Two side members of a spraying drone's chassis stand with their inner faces 290 mm apart, and this crosspiece joins them near one end. Take its centre as datum, y across the frame and z up. Each member's 2.5 mm wall has clearance holes for M5 at z ±22. Sheets 1.9 mm thick lie above and below at z ±30, with holes for M4 at y ±55 and for M5 at y ±120; the M5 bolts run right through to the landing gear. The sheets take the arms' bending as flanges, while the crosspiece holds them apart and passes up to 590 N of shear. A battery guide stands 7 mm from its mid-plane. It works outdoors in crop chemicals, and 800 are needed a year.

Everything that meets this piece arrives on its ends or its two edges, so the metal belongs there. I use an extruded 6063-T6 profile, 60 mm high and 12 mm thick, with a hollow of 35 × 8 mm that leaves 2 mm webs and solid edges.

Each edge carries a 4.2 mm port along its length, at z ±22. That is the tapping size for M5, so the ends need only a tap, 18 mm deep. The thread stops about 4 mm short of the vertical bolt hole at y ±120.

The M4 holes for the sheets are tapped into the solid edges, with 5.9 mm of metal above the port. At 12 mm thick, 3.2 mm remains on each side of a 5.5 mm bolt hole, and the battery guide is cleared by 1 mm.

The profile is milled to 290 mm, drilled in a jig and anodised.

The part in build123d (millimetres):

```python
"""Cross beam."""

from build123d import *

BEAM_W = 20
BEAM_H = 60
BEAM_OUT = 165
BEAM_IN = BEAM_OUT - BEAM_W
BOLT_Z = 22
CROSS_T, CROSS_WALL, CROSS_ROOM, CROSS_PORT = 12, 2, 35, 4.2
CROSS_X, CROSS_SCREW_Y = 293, 55
CLEAR = {3: 3.4, 4: 4.5, 5: 5.5, 6: 6.6, 8: 8.4}
PITCH = {3: 0.5, 4: 0.7, 5: 0.8, 6: 1, 8: 1.25}
CROSS_TIE = (CROSS_X, 120)
BOTH = (-1, 1)
CORNERS = [(sx, sy) for sx in BOTH for sy in BOTH]
UP, DOWN = (0, 0, 1), (0, 0, -1)


def rod(at, along, diameter, length):
    """A cylinder from a point along a direction: the room of a drilled hole."""
    return Solid.make_cylinder(diameter / 2, length, Plane(at, z_dir=along))


def drilled(holes):
    """The room of holes given as (at, along, diameter, depth); a fifth word marks a thread, and "blind tap" also drills its core deeper."""
    cores = [rod(at, along, d - PITCH[d], depth + 3 * PITCH[d]) for at, along, d, depth, *word in holes if word == ["blind tap"]]
    return [rod(*hole[:4]) for hole in holes] + cores


def cross_beam_section():
    """Its height along x, with a screw port near each edge."""
    with BuildSketch() as section:
        RectangleRounded(BEAM_H, CROSS_T, 0.5)
        RectangleRounded(CROSS_ROOM, CROSS_T - 2 * CROSS_WALL, 3, mode=Mode.SUBTRACT)
        with GridLocations(2 * BOLT_Z, 0, 2, 1):
            Circle(CROSS_PORT / 2, mode=Mode.SUBTRACT)
    return section.sketch


def cross_beam_holes():
    ends = [((0, sy * BEAM_IN, sz * BOLT_Z), (0, -sy, 0), 5, 18, "port tap") for sy, sz in CORNERS]
    decks = [((0, sy * CROSS_SCREW_Y, sz * BEAM_H / 2), (0, 0, -sz), 4, 15, "tap") for sy, sz in CORNERS]
    return ends + decks + [((0, sy * CROSS_TIE[1], BEAM_H / 2), DOWN, CLEAR[5], BEAM_H + 3) for sy in BOTH]


with BuildPart() as beam:
    with BuildSketch(Plane((0, 0, 0), x_dir=UP, z_dir=(0, 1, 0))):
        add(cross_beam_section())
    extrude(amount=BEAM_IN, both=True)
    add(drilled(cross_beam_holes()), mode=Mode.SUBTRACT)

result = beam.part
```
